- Holds a vacuum cleaner's dust bag, at least 10 L, inside a floor robot.
- Datum: top of a steel deck and the middle of its 302 × 216 mm window, corners R41. A notch 16 mm wide in the window's rear edge reaches 116 mm behind the middle. A lower deck, 280 mm down, has a 288 × 202 mm window.
- Deck threads M5: 158 mm to each side, 48 mm ahead and behind. Lid screws: 158 mm to each side, in the middle; they are M5, run through the flange into the deck, and carry clips of 7 mm. The lid's foam gasket is 3 mm thick and is squeezed to 2 mm.
- Hose below: a soft cuff of 39 mm bore, 50 mm behind the middle, from 319 to 339 mm down. A pipe of 40 mm bore stands above it inside.
- Air leaves 158 mm down through a wall 114 mm behind the middle. A ring gasket of 80/56 mm, 10 mm thick, seals there. Two tapping screws come through that wall, 86 and 230 mm down.
- A filter grille of 176 × 240 mm, 10 mm thick, stands inside against the rear wall, centred on the outlet.
- Air must still flow round a full bag.
- Load: 0.24 bar of vacuum with a blocked hose.
- 2,000 a year.

Vacuum decides this part. On a rear wall of about 276 × 320 mm, 0.024 MPa makes over 2 kN. A flat 3.5 mm wall in glass-filled nylon, at 6,000 MPa, would bow about 0.018 × 0.024 × 276⁴ / (6,000 × 3.5³) = 10 mm. In ABS it would be more than twice that. The formula runs high for bows beyond half the wall's thickness, as it leaves out the wall's stretch, but a flat wall is plainly too soft.

So it is injection moulded in PA6-GF30, and upright flutes 6 mm deep stiffen all four walls. They also keep air ways open round the bag. The rear wall has only two tall ones, 197 mm apart, beside the grille; between them the outlet's two screws tie it to the wall behind.

The box draws upward with 1° of lean. Inside it is 276 × 190 mm at the top and 317 mm deep. Its flange rests on the deck, with ribs beneath.

The outlet's collar stops 7 mm from the wall and squeezes the gasket by 3 mm. Bosses above and below it seat on the wall and take the screws, so the vacuum cannot pull the outlet off its seal. One stub through the floor takes the hose below and the pipe above.

The part in CadQuery (millimetres):

```python
"""Bag chamber. x is to the right, y ahead and z up; the brief's datum lies at (0, 112, 655)."""

import math
import cadquery as cq

DECK_T = 3
MID_Z = 375
TOP_Z = 655
HOSE_Y, HOSE_BORE, CUFF = 62, 40, 20
CHAMBER_Y, CHAMBER_HALF, CHAMBER_R, CHAMBER_Z, CHAMBER_WALL = 112, (138, 95), 28, 338, 3.5
CHAMBER_TOP, CHAMBER_COVE, CHAMBER_SCREW_X, CHAMBER_SCREW_PITCH = TOP_Z + CHAMBER_WALL, CHAMBER_WALL / 2, 158, 48
AIR_Z = 497
BULKHEAD_Y = -5
FLUTE_DEPTH = 6
FLUTE_FLANK = 40
FLUTE_TOP = 630
GRILLE = (176, 240, 10)
BULKHEAD_TIES = [(0, AIR_Z + s * 72) for s in (1, -1)]
UP = (0, 0, 1)
RIGHT = (1, 0, 0)
LEFT = (-1, 0, 0)
AHEAD = (0, 1, 0)
BACK = (0, -1, 0)
CLEAR = {3: 3.4, 4: 4.5, 5: 5.5, 6: 6.6, 8: 9}  # ISO 273, medium


def tan(degrees):
    return math.tan(math.radians(degrees))


def frustum(plane, *levels):
    """A ruled body through the levels (height over the plane, sketch)."""
    sketches = [sketch.moved(cq.Location(cq.Vector(0, 0, height))) for height, sketch in levels]
    return cq.Workplane(plane).placeSketch(*sketches).loft(ruled=True)


def oblong(half_u, half_v, radius):
    return cq.Sketch().rect(2 * half_u, 2 * half_v).vertices().fillet(radius)


def rod(at, way, d, length, d_end):
    return cq.Solid.makeCone(d / 2, d_end / 2, length, cq.Vector(*at), cq.Vector(*way))


def turned(points):
    """A body of revolution about the hose's axis through the corners (radius, z)."""
    return (
        cq.Workplane("XZ", origin=(0, HOSE_Y, CHAMBER_Z))
        .polyline(points)
        .close()
        .revolve(360, (0, 0, 0), (0, 1, 0))
    )


def sharp(body, edges, inside=True):
    """Those of a body's edges that lie in a sharp inside corner, or else on an outside one."""
    found = []
    for edge in edges:
        if edge.Length() <= 0.01:
            continue
        middle = edge.positionAt(0.5)
        normals = [face.normalAt(middle) for face in edge.ancestors(body, "Face")]
        if len(normals) < 2:
            continue
        a, b = normals[:2]
        # beside an inside corner there is material, beside an outside one there is none
        if a.getAngle(b) > math.radians(10) and body.isInside(middle + (a - b) * 0.01) == inside:
            found.append(edge)
    return found


def joined(body, tool, radius):
    """The body with a tool fused to it, and the new inside corners rounded."""
    old = {edge.hashCode() for edge in body.edges().vals()}
    fused = body.union(tool)
    new = [edge for edge in fused.edges().vals() if edge.hashCode() not in old]
    return fused.newObject(sharp(fused.val(), new)).fillet(radius)


def chamber_plan(grow):
    return oblong(CHAMBER_HALF[0] + grow, CHAMBER_HALF[1] + grow, CHAMBER_R + grow)


CHAMBER_PLANE = cq.Plane((0, CHAMBER_Y, 0), RIGHT, UP)
CHAMBER_SCREWS = [(a * CHAMBER_SCREW_X, CHAMBER_Y + b * CHAMBER_SCREW_PITCH) for a in (1, -1) for b in (1, -1)]
LID_SCREWS = [(CHAMBER_SCREW_X, CHAMBER_Y), (-CHAMBER_SCREW_X, CHAMBER_Y)]


def chamber_lean(z):
    return (CHAMBER_TOP - z) * tan(1)


FLUTES = [  # the wall, how far along it, and the top; on the rear wall they frame and carry the filter grille
    *[(AHEAD, x, FLUTE_TOP) for x in (-66, -22, 22, 66)],
    *[(way, y, FLUTE_TOP) for way in (RIGHT, LEFT) for y in (-50, 0, 50)],
    *[(BACK, s * x, top) for s in (1, -1) for x, top in ((GRILLE[0] / 2 + 10.5, FLUTE_TOP), (55, AIR_Z - GRILLE[1] / 2 - CHAMBER_WALL))],
]


def flute(way, along, top, under):
    wall = CHAMBER_HALF[way[0] == 0] + CHAMBER_WALL
    half = 3 + under * tan(45 - FLUTE_FLANK / 2)
    deep = FLUTE_DEPTH + 2
    mouth = half + deep * tan(FLUTE_FLANK)

    def section(z):
        u = wall - chamber_lean(z) - FLUTE_DEPTH - under
        corners = [(u, along - half), (u + deep, along - mouth), (u + deep, along + mouth), (u, along + half)]
        return cq.Sketch().polygon([*corners, corners[0]]).vertices("<X").fillet(CHAMBER_COVE + under)

    return frustum(cq.Plane((0, CHAMBER_Y, 0), way, UP), *[(z, section(z)) for z in (CHAMBER_Z - 1, top + under)])


def chamber_body(under, past=0):
    levels = [(z, chamber_plan(CHAMBER_WALL - under - chamber_lean(z))) for z in (CHAMBER_Z + under, CHAMBER_TOP + past)]
    body = frustum(CHAMBER_PLANE, *levels).faces("<Z").edges().fillet(8 - under)
    flutes = [flute(*place, under).val() for place in FLUTES]
    body = body.cut(cq.Workplane().newObject(flutes))
    if under == CHAMBER_WALL:
        low = [edge for edge in body.edges().vals() if edge.BoundingBox().zmin < CHAMBER_Z + 10]
        body = body.newObject(sharp(body.val(), low, inside=False)).fillet(CHAMBER_COVE)
    return body


CHAMBER_RIBS = [(x, s) for x in (-85, -44, 44, 85) for s in (1, -1)] + [(0, 1)]
OUTLET_D, OUTLET_Y = 60, 5
LID_Z = CHAMBER_TOP + 2


def rib(x, y, way):
    levels = []
    for z, back, out, t in ((MID_Z + 110, 1.4, 4, 0.6), (TOP_Z + 1, -1.5, 12, 2.1)):
        levels.append((z, cq.Sketch().polygon([(-back, -t), (out, -t), (out, t), (-back, t), (-back, -t)])))
    return frustum(cq.Plane((x, y, 0), way, UP), *levels)


pipe = HOSE_BORE / 2

flange = frustum(
    CHAMBER_PLANE,
    *[(z, oblong(CHAMBER_SCREW_X + 8 + g, CHAMBER_HALF[1] + 18 + g, 44)) for z, g in ((TOP_Z, 0), (CHAMBER_TOP, 0.1))],
)
chamber = joined(chamber_body(0), flange, CHAMBER_COVE)

ribs = [rib(x, CHAMBER_Y + s * CHAMBER_HALF[1], (0, s, 0)).val() for x, s in CHAMBER_RIBS]
ribs += [rib(s * CHAMBER_HALF[0], CHAMBER_Y + y, (s, 0, 0)).val() for y in (-25, 25) for s in (1, -1)]
chamber = joined(chamber, cq.Workplane().newObject(ribs), CHAMBER_COVE / 2)

chamber = joined(chamber, rod((0, OUTLET_Y, AIR_Z), AHEAD, OUTLET_D + 6, 20, OUTLET_D + 7), CHAMBER_COVE)

for x, y in LID_SCREWS:  # the lid's ears seat on these
    chamber = chamber.union(rod((x, y, CHAMBER_TOP), UP, 14, LID_Z - CHAMBER_TOP, 13.8))
for x, z in BULKHEAD_TIES:  # screwed to the bulkhead, so that the vacuum can't draw the outlet off its gasket
    chamber = chamber.union(rod((x, BULKHEAD_Y + DECK_T, z), AHEAD, 9, 21, 9.5))

chamber = chamber.cut(chamber_body(CHAMBER_WALL, 1))
for x, z in BULKHEAD_TIES:
    chamber = chamber.cut(rod((x, BULKHEAD_Y + DECK_T, z), AHEAD, 3.7, 16 + chamber_lean(z), 3.3))

# the hose goes on below, the riser above
chamber = chamber.union(
    turned([(0, -CUFF - 2), (pipe - 0.15, -CUFF - 2), (pipe + 0.15, 2), (pipe - 0.05, 2), (pipe - 0.4, 40), (0, 40)])
)
chamber = chamber.cut(
    turned([(0, -CUFF - 3), (pipe - 2.1, -CUFF - 3), (pipe - 2.4, 2), (pipe - 1.95, 41), (0, 41)])
)

chamber = chamber.cut(rod((0, OUTLET_Y, AIR_Z), AHEAD, OUTLET_D, 20, OUTLET_D - 1))
for d, places in ((CLEAR[5], CHAMBER_SCREWS), (8, LID_SCREWS)):
    chamber = chamber.cut(
        cq.Workplane("XY", origin=(0, 0, TOP_Z - 5)).pushPoints(places).circle(d / 2).extrude(20)
    )

result = chamber
```
